We need the end fitting that links a balancer's rod to a robot's arm. Measure everything from the pivot's centre. A spherical roller bearing, 40 x 80 x 28 mm, sits centrally in the fitting, between two ears whose faces are 52 mm apart. The arm's hub, of 181 mm radius, comes within 59 mm of the pivot. It lies opposite the rod at rest and swings to within 75° of it. The rod's flat end, 56 mm across, meets the fitting at 72 mm, and its M24 stud reaches 30 mm into it and is tightened with 600 Nm. In service the rod pulls with up to 32 kN. With the pivot pin out, springs draw the fitting back with 9.5 kN against a flat guide face around the rod. That face has a 68 mm hole, and the fitting must rest on it without entering. It works in oil mist. 1,500 are needed each year.

A ring with a broad foot is a simple shape to cast, so at 1,500 a year I make it in ductile iron in sand and machine only the working faces.

The ring is 108 mm across and 40 mm wide, which clears the hub by 5 mm and each ear by 6 mm. Beside the bearing at least 12.6 mm of iron is left. Over the 34 mm deep seat that gives a mean of 32,000 / (2 x 12.6 x 34) = 37 MPa. The seat is bored from one side and ends at a lip about 4 mm high, which centres the bearing.

The foot is 84 mm wide, so it overlaps the guide's hole by 8 mm on each side and holds the springs when the pin is out. Its face is milled square to the M24 thread. The thread runs through 32 mm of iron into the seat, and the stud ends 2 mm short of the bearing.

The model, in CadQuery:

```python
"""Rod eye."""

import cadquery as cq

DRAFT = 2
LEAD_IN = 1
BEARING_FIT = 0.03
EYE_BEARING = (40, 80, 28)
ROD_THREAD = 24
EYE_R = 54
EYE_W = 40
EYE_NECK = 72
EYE_SHOULDER = (84, 14)

width, thick = EYE_SHOULDER
neck = (
    cq.Sketch()
    .polygon([
        (-EYE_NECK - 3, -width / 2),
        (thick - EYE_NECK, -width / 2),
        (-36, -30),
        (-36, 30),
        (thick - EYE_NECK, width / 2),
        (-EYE_NECK - 3, width / 2),
        (-EYE_NECK - 3, -width / 2),
    ])
    .vertices("<<X[1]")
    .fillet(3)
)

eye_skin = (
    cq.Workplane("XY")
    .circle(EYE_R)
    .extrude(EYE_W / 2, both=True, taper=4)
    .union(cq.Workplane("XY").placeSketch(neck).extrude(EYE_W / 2, both=True, taper=DRAFT))
)

eye_room = (
    cq.Workplane("XZ")
    .polyline([(0, -EYE_W / 2), (36, -EYE_W / 2), (35, 0), (36, EYE_W / 2), (0, EYE_W / 2)])
    .close()
    .revolve(360, (0, 0), (0, 1))
)

# Bearing seat
r = (EYE_BEARING[1] - BEARING_FIT) / 2
floor = -EYE_BEARING[2] / 2
seat = (
    cq.Workplane("XZ")
    .polyline([
        (0, EYE_W / 2),
        (r + LEAD_IN, EYE_W / 2),
        (r, EYE_W / 2 - LEAD_IN),
        (r, floor),
        (0, floor),
    ])
    .close()
    .revolve(360, (0, 0), (0, 1))
)

# Shoulder and stud
shoulder = cq.Workplane("YZ", origin=(-EYE_NECK, 0, 0))
beyond = shoulder.rect(EYE_SHOULDER[0] + 20, EYE_W + 20).extrude(-10)
stud = shoulder.circle(ROD_THREAD / 2).extrude(44)

result = eye_skin.cut(eye_room).cut(beyond).cut(seat).cut(stud)
```
